Four of these spacers keep a drone's spray tank at its distance below two level frame tubes. Each stands upright under a 25 mm tube, round an M5 bolt that passes through the tube's centre, and bears on a threaded plastic boss 14 mm across whose face is 46 mm below the tube's axis. If a full tank of 72 kg is thrown upward at 1 g, each of the front two spacers is pressed with 226 N and each of the rear two with 127 N, as the load's centre lies 62 mm ahead of the middle between the tubes, which are 443 mm apart; the place is wet with spray, and 600 are needed a year.

The job is a short strut with one end shaped to a tube. I turn it from 6061-T6 bar, 16 mm across, so that it covers the whole 14 mm boss, and drill it 5.5 mm for the bolt.

The upper end is coved to the tube's 25 mm diameter. This spreads the clamping force over the tube's wall and stops the spacer from rocking. The cove's tips are cut flat 10.5 mm from the tube's axis, so they don't end in thin points. The length is 35.5 mm over the tips and 33.5 mm from the tube's underside to the boss.

Strength is no concern: the section is 177 mm2, so 226 N gives 1.3 MPa. The bore keeps 0.25 mm of play round the bolt.

The part in CadQuery (millimetres):

```python
"""Tank stay, drawn upside down: the tube's axis is the X axis, and the end that bears on the boss is at z = 46."""

import cadquery as cq

CLEAR = {3: 3.4, 4: 4.5, 5: 5.5, 6: 6.6}
CROSS_D = 25
UPPER_CROSS_Z = -142
STAY_D = 16
TANK_TOP = -200
TANK_INSERT = (26, 14, 12, 10)                       # flange, boss, its height, its thread; welded on in a jig, over a closed wall


def coved_bush(d, bore, z0, z1, tube):
    """A bush about Z whose end at z0 fits a tube that lies along X."""
    return (
        cq.Workplane("XY", origin=(0, 0, z0))
        .circle(d / 2)
        .circle(bore / 2)
        .extrude(z1 - z0)
        .cut(cq.Workplane("YZ").circle(tube / 2).extrude(d, both=True))
    )


STAY_Z = (10.5, UPPER_CROSS_Z - TANK_TOP - TANK_INSERT[2])

result = coved_bush(STAY_D, CLEAR[5], *STAY_Z, CROSS_D)
```
